This upright carries the pivoting motor arm of a masonry saw. Its datum is the lower edge of the frame's side beam, on the upright's own centreline.

- Below: the beam's outer face, vertical and 80 mm high.
- Above: a lengthwise steel tube, 50 mm wide, with its underside at 295 mm and its inboard face in line with the beam's outer face.
- Rear face: an 8 mm spring lug joins from 10 to 70 mm up, 5.4 to 13.4 mm outboard of the centreline.
- Three hose clips with M5 screws at 220 mm: two on the inboard face, 24.5 mm either side of the middle, and one in the middle of the rear face.

The arm's weight, its spring and the operator's pull give up to 183 N m forward and 140 N m inboard. The blade hangs 370 mm inboard and should not sink by more than 0.3 mm. Outdoor use, 1,000 a year.

Stiffness decides here, not strength. S235 tube of 80 x 50 x 3 mm, with its rounded corners, has 29.4 cm⁴ against inboard bending. Over the 215 mm that stand free above the beam, 140 N m tips the top by 0.00049 rad, which lowers the blade by 0.18 mm. A 40 x 40 x 2 tube would let it sink 0.8 mm. The two moments together stress the wall to only about 23 MPa.

The 50 mm side matches the tube above, so their faces line up for welding. The lower 80 mm lies flat against the beam and is welded there.

The tube is sawn square to 295 mm. Nobody can reach a nut inside it, so the clip screws go into blind rivet nuts. These need three 7 mm holes, each through one wall only. Powder coating follows welding.

The part in OpenSCAD (millimetres):

```openscad
// Post.

$fn = 96;

SIDES = [-1, 1];
FRAME_TOP = 860;
BEAM = [40, 80, 2];
BEAM_H = BEAM[1];
RIVET_HOLE = 7;
POST = [80, 50, 3];
POST_HEAD_Z = 1115;
POST_L = POST_HEAD_Z - POST[0] / 2 - (FRAME_TOP - BEAM_H);
CLIP_Z = 1000;
POST_CLIPS = [-11, 11];
CLIP_REACH = 13.5;

module rounded_rect(width, height, r) {
    offset(r = r)
        square([width - 2 * r, height - 2 * r], center = true);
}

module box_tube(section, length) {
    width = section[0];
    height = section[1];
    wall = section[2];
    linear_extrude(height = length)
        difference() {
            rounded_rect(width, height, 2 * wall);
            rounded_rect(width - 2 * wall, height - 2 * wall, wall);
        }
}

z = CLIP_Z - FRAME_TOP + BEAM_H;

module clip_holes() {
    for (i = [0 : len(SIDES) - 1])
        translate([POST_CLIPS[i] + SIDES[i] * CLIP_REACH, 0, z])
            rotate([90, 0, 0])
                cylinder(d = RIVET_HOLE, h = POST[1]);
}

module side_hole() {
    translate([0, 0, z])
        rotate([0, -90, 0])
            cylinder(d = RIVET_HOLE, h = POST[0]);
}

module post() {
    difference() {
        box_tube(POST, POST_L);
        clip_holes();
        side_hole();
    }
}

post();
```
